The rear bearing of a servo motor sits in an aluminium bracket, yet must keep its fit from cold start to about 95 °C.

- Bracket: a bore of 78 mm, 25 mm deep, open to the front, in a 4.5 mm wall. A web at the bottom leaves the middle open for the shaft.
- Bearing: 30 x 72 x 19. Its outer ring has to slide along the axis.
- A wave spring for a 72 mm bearing stands behind it, 3 mm high when fitted, pushing with 200 N.
- A 20 mm shaft end passes through.
- Side load: 530 N.
- One a motor, 3,000 a year.

Left in bare aluminium, the 72 mm ring would gain about 0.06 mm of play when hot. A steel C45 sleeve expands with the bearing and gives the sliding ring a harder seat.

The outside is 78.09 +0.025/0 mm, a press fit in the bracket, whose bore is H7 and may reach 78.03 mm. Aluminium gives up about 0.0008 mm/K, so even the loosest pair, with 0.06 mm of grip, stays tight to about 95 °C. The bore is made 72.04 mm, because pressing closes it by about 0.03 mm and the bearing must still float.

A 2 mm floor with a 56 mm hole carries the spring. Floor, spring and bearing add up to 24 mm, so the 25 mm length covers the whole ring. Seat and outside are turned in one chucking, which keeps the 3 mm wall even.

CAD program (CadQuery, mm):

```python
"""Bearing sleeve."""

import cadquery as cq

LEAD_IN = 0.5
REAR_BEARING = (30, 72, 19)
REAR_SEAT_Z = 19  # from the bracket's joint face forward to the bottom of its bore; REAR_HUB_L runs to the bore's mouth
SLEEVE_D, SLEEVE_GRIP, SLEEVE_FLOOR, SLEEVE_HOLE = 78, 0.09, 2, 56  # the loosest is tight to 95 C
SLEEVE_BORE = REAR_BEARING[1] + 0.04  # it closes by 0.03 when pressed in
REAR_HUB_L = 44
SLEEVE_L = REAR_HUB_L - REAR_SEAT_Z


def half_section(outline):
    """The section that a turned piece is revolved from; outline is (diameter, z)."""
    return cq.Workplane("XZ").polyline([(d / 2, z) for d, z in outline]).close()


def sleeve_bore():
    """From the mouth to the floor, on which the wave spring stands."""
    c = LEAD_IN
    return [(SLEEVE_BORE + 2 * c, SLEEVE_L), (SLEEVE_BORE, SLEEVE_L - c), (SLEEVE_BORE, SLEEVE_FLOOR), (SLEEVE_HOLE, SLEEVE_FLOOR)]


outside = SLEEVE_D + SLEEVE_GRIP
sleeve = half_section([
    (SLEEVE_HOLE, LEAD_IN), (SLEEVE_HOLE + 2 * LEAD_IN, 0),
    (outside - 2 * LEAD_IN, 0), (outside, LEAD_IN),
    (outside, SLEEVE_L - LEAD_IN), (outside - 2 * LEAD_IN, SLEEVE_L),
    *sleeve_bore(),
]).revolve(360, (0, 0, 0), (0, 1, 0))

result = sleeve
```
